The front of a power chuck needs a cover that keeps chips and coolant out of the mechanism and lines its 53 mm clear hole. It comes off when the draw tube is set, even if it has stuck.

All depths are from the chuck's face. The body offers a 78 mm recess, 4 mm deep, with a 58 mm bore and three M5 threads on a 66 mm circle, midway between the jaws. Behind it slides a wedge with a 57 mm bore. Its front edge moves from depth 20 to 36, and the first 1.5 mm of its bore is a lead-in. A nut inside the wedge comes forward to depth 45.

Three jaws, 38 mm wide, have an upright face at radius 37.5 when open and 34 when closed. Inward of it a ledge, 4.3 mm deep, runs 5 mm toward the axis. The cover carries no working load. Make 500 a year.

One turned piece does both jobs: a flange closes the face and a tube lines the hole. With a 53 mm bore and 56.8 mm outside, the tube wall is 1.9 mm, 1.2 at the groove. That is thin, but it carries no working load. I use toughened 42CrMo4 tube.

The tube ends at depth 40, 5 mm short of the nut. Its O-ring groove is centred at 38.3, just behind the wedge's lead-in at full stroke, so the seal never leaves the bore. A 1 mm cord on a 55.4 mm groove floor is squeezed by a fifth.

Three flats at radius 33.8 clear the closed jaws by 0.2 mm. The flange still overlaps each ledge by 1.3 mm with the jaws open. The flats slope 30° toward the front.

Button-head M5 screws sit in 3.2 mm deep counterbores. Three more M5 holes, 20° round from them, are tapped for set screws that jack a stuck cover off its seat.

The model, in build123d:

```python
"""Front cover."""

import math
from build123d import *

JAWS = 3
SECTOR = 180 / JAWS  # from a jaw to the middle between two jaws
JAW_STROKE = 3.5
THROUGH_HOLE = 53
PLAY = 0.04  # ground sliding fits and turned pilots
EDGE = 0.5  # lead-in chamfers
COVER_D, COVER_PROUD, COVER_SEAT = 78, 2.6, -4
COVER_CHAMFER, COVER_EDGE = 1.2, 0.3
FLAT_TOP, FLAT_SLOPE = 30.5, 30
TUBE_D, TUBE_END, TUBE_PLAY = 57, -40, 0.2
COVER_CIRCLE, COVER_HEAD_D, COVER_HEAD_DEEP = 66, 10, 3.2
JACK_THREAD = 5
JACK_ANGLE = 20
JACK_SINK = 5.4
SEAL_CORD = 1
SEAL_Z = -38.3
SEAL_GROOVE_W, SEAL_GROOVE_D = 1.4, 55.4  # squeezes the cord by a fifth
STEP_X = 37.5
FLAT_FOOT = STEP_X - JAW_STROKE - 0.2  # the cover's flats clear the closed jaws and take no pull; off the lathe they keep the wedge in
SCREW_HOLE = 5.5

flange, tube, bore = (COVER_D - PLAY) / 2, (TUBE_D - TUBE_PLAY) / 2, THROUGH_HOLE / 2
knee = COVER_PROUD - (FLAT_FOOT - FLAT_TOP) / math.tan(math.radians(FLAT_SLOPE))
with BuildPart() as flat:
    with BuildSketch(Plane.XZ):
        Polygon((FLAT_TOP, COVER_PROUD), (FLAT_FOOT, knee), (FLAT_FOOT, COVER_SEAT),
                (COVER_D, COVER_SEAT), (COVER_D, COVER_PROUD), align=None)
    extrude(amount=flange, both=True)
with BuildPart() as cover:
    with BuildSketch(Plane.XZ):
        Polygon(
            (bore + COVER_CHAMFER, COVER_PROUD), (flange - COVER_EDGE, COVER_PROUD), (flange, COVER_PROUD - COVER_EDGE),
            (flange, COVER_SEAT + EDGE), (flange - EDGE, COVER_SEAT), (tube, COVER_SEAT),
            (tube, TUBE_END + EDGE), (tube - EDGE, TUBE_END), (bore + EDGE, TUBE_END), (bore, TUBE_END + EDGE),
            (bore, COVER_PROUD - COVER_CHAMFER), align=None)
        with Locations((SEAL_GROOVE_D / 2, SEAL_Z)):
            Rectangle(2 * SEAL_CORD, SEAL_GROOVE_W, align=(Align.MIN, Align.CENTER), mode=Mode.SUBTRACT)
    revolve(axis=Axis.Z)
    with PolarLocations(0, JAWS):
        add(flat.part, mode=Mode.SUBTRACT)
    with Locations((0, 0, COVER_PROUD)):
        with PolarLocations(COVER_CIRCLE / 2, JAWS, SECTOR):
            CounterBoreHole(SCREW_HOLE / 2, COVER_HEAD_D / 2, COVER_HEAD_DEEP)
        # Jacking holes
        with PolarLocations(COVER_CIRCLE / 2, JAWS, SECTOR + JACK_ANGLE):
            CounterSinkHole(JACK_THREAD / 2, JACK_SINK / 2, counter_sink_angle=90)

result = cover.part
```
